A patrol robot's chassis needs a cover along each flank, round both corners and over the wheels. One shape must serve left and right.

Coordinates start on the ground in the middle of the robot: x to the side, y lengthwise, z up.
- Flat end panels, 3 mm thick, meet it at x = 139; their outer faces are at y = ±375.
- It hangs from a plate 524 x 722 mm with R86 corners, underside at z = 300. A light strip lies above it from z = 328.
- Wheels of 165 mm turn at y = ±250, z = 82.5. They reach out to x = 239 and rise 23 mm.
- Bumper wings begin at x = 285. Their stays pass out below the cover at y = ±268, up to z = 163.
- Between the wheels it should hide the suspension, yet stay 100 mm off the ground.
- Outdoors all year; 200 a year.

A shell 750 mm long at 200 a year suits vacuum forming: one plug, 5 mm ASA sheet that stands sunlight, and a router for the edges.

The outside lies at x = 276, 9 mm inside the bumper wings. Its inside clears the wheels by 34 mm, and by 18 mm at the foot of the recess, so they can rise behind it. The sheet is drawn sideways, so both ends taper by 3 degrees, and R100 corners even out its thinning. In a clamping frame of 900 x 400 mm, 0.36 m² of sheet stretches to about 0.59 m², so 5 mm becomes 3 mm on average; 3 mm sheet would leave only 1.8 mm. The flank, which the plug meets first, stays up to 2 mm thicker, and the bumper wings are then still 7 mm away; the ends come out thinner.

Over the wheels the hem is at z = 172, which leaves 9 mm above the bumper stays. Between them a skirt goes down to z = 117 and hides the suspension. Its ends slope up from y = ±160 to ±208. The flank also has a recess, which deepens from 4.6 mm at its top to about 15 mm at the hem.

The shape is the same front and rear, so a half turn makes a left cover into a right one. It has no holes; brackets are bonded inside.

The top edge is at z = 327, 1 mm under the light strip. A routed edge can be 0.5 mm out, and at z = 328 it would have no gap and could press on the strip. The end panels' designer is asked to bring their tops down by 1 mm, to z = 327 too, so that the edge runs on level across the seams.

The part in CadQuery (millimetres):

```python
"""Chassis side."""

import math
import cadquery as cq

WALL = 3  # after forming, on average
DRAFT = 3
HULL_X, HULL_Y, HULL_R = 276, 373, 100
HULL_SEAM_X = 139
HULL_END_Y = HULL_Y + 2
HULL_TOP, HULL_HEM, SKIRT_HEM = 327, 172, 117  # the top stays 1 under the light strip
SKIRT_Y, ARCH_Y = 160, 208
SCOOP_TOP, SCOOP_Y, SCOOP_SLOPE, SCOOP_DEPTH, SCOOP_LEAN = 226, 172, 42, 4, 6
SCOOP_INSET, SCOOP_BEVEL = 6, 40


def sin(degrees):
    return math.sin(math.radians(degrees))


def cos(degrees):
    return math.cos(math.radians(degrees))


def tan(degrees):
    return math.tan(math.radians(degrees))


def scoop_rim(by):
    """The outline of the scoop, moved inward, from the middle of its top edge."""
    foot = SKIRT_HEM - 40 - SCOOP_TOP
    top_y = SCOOP_Y - by * tan(SCOOP_SLOPE / 2)
    foot_y = top_y + (-by - foot) / tan(SCOOP_SLOPE)
    corners = [(foot_y, foot), (top_y, -by), (-top_y, -by), (-foot_y, foot)]
    return cq.Sketch().polygon([*corners, corners[0]]).vertices(">Y").fillet(70 - by)


def hull_body(wall=0, low=SKIRT_HEM, high=HULL_TOP, seam_x=HULL_SEAM_X):
    """The left side of the chassis with its scoop, as a solid that lies wall under the outside."""
    end = HULL_END_Y + (HULL_SEAM_X - seam_x) * tan(DRAFT) - wall * cos(DRAFT)
    corner = HULL_END_Y - (HULL_X - HULL_SEAM_X) * tan(DRAFT) - wall * cos(DRAFT) / (1 + sin(DRAFT))
    body = (
        cq.Workplane("XY")
        .workplane(offset=low)
        .polyline([(seam_x, -end), (HULL_X - wall, -corner), (HULL_X - wall, corner), (seam_x, end)])
        .close()
        .extrude(high - low)
        .edges("|Z and >X")
        .fillet(HULL_R - wall)
    )
    floor = cq.Plane(
        origin=(HULL_X - SCOOP_DEPTH, 0, SCOOP_TOP),
        xDir=(0, 1, 0),
        normal=(cos(SCOOP_LEAN), 0, -sin(SCOOP_LEAN)),
    )
    rows = [(z, SCOOP_INSET - z / tan(SCOOP_BEVEL) - wall / sin(SCOOP_BEVEL)) for z in (-wall, 22)]
    scoop = (
        cq.Workplane(floor)
        .placeSketch(*[scoop_rim(by).moved(cq.Location(cq.Vector(0, 0, z))) for z, by in rows])
        .loft(ruled=True)
    )
    return body.cut(scoop)


def hull_arch(beyond=30):
    """What is trimmed off under the hem, over a wheel."""
    run, foot, far = (ARCH_Y - SKIRT_Y) / (HULL_HEM - SKIRT_HEM), SKIRT_HEM - beyond, HULL_END_Y + beyond
    return (
        cq.Workplane("YZ")
        .polyline([(SKIRT_Y - beyond * run, foot), (ARCH_Y, HULL_HEM), (far, HULL_HEM), (far, foot)])
        .close()
        .extrude(HULL_X + 5)
        .edges("|X and >Z")
        .edges("<Y")
        .fillet(25)
    )


arch = hull_arch()
side = (
    hull_body()
    .cut(hull_body(WALL, SKIRT_HEM - 5, HULL_TOP + 5, HULL_SEAM_X - 5))
    .cut(arch)
    .cut(arch.mirror("XZ"))
)

result = side
```
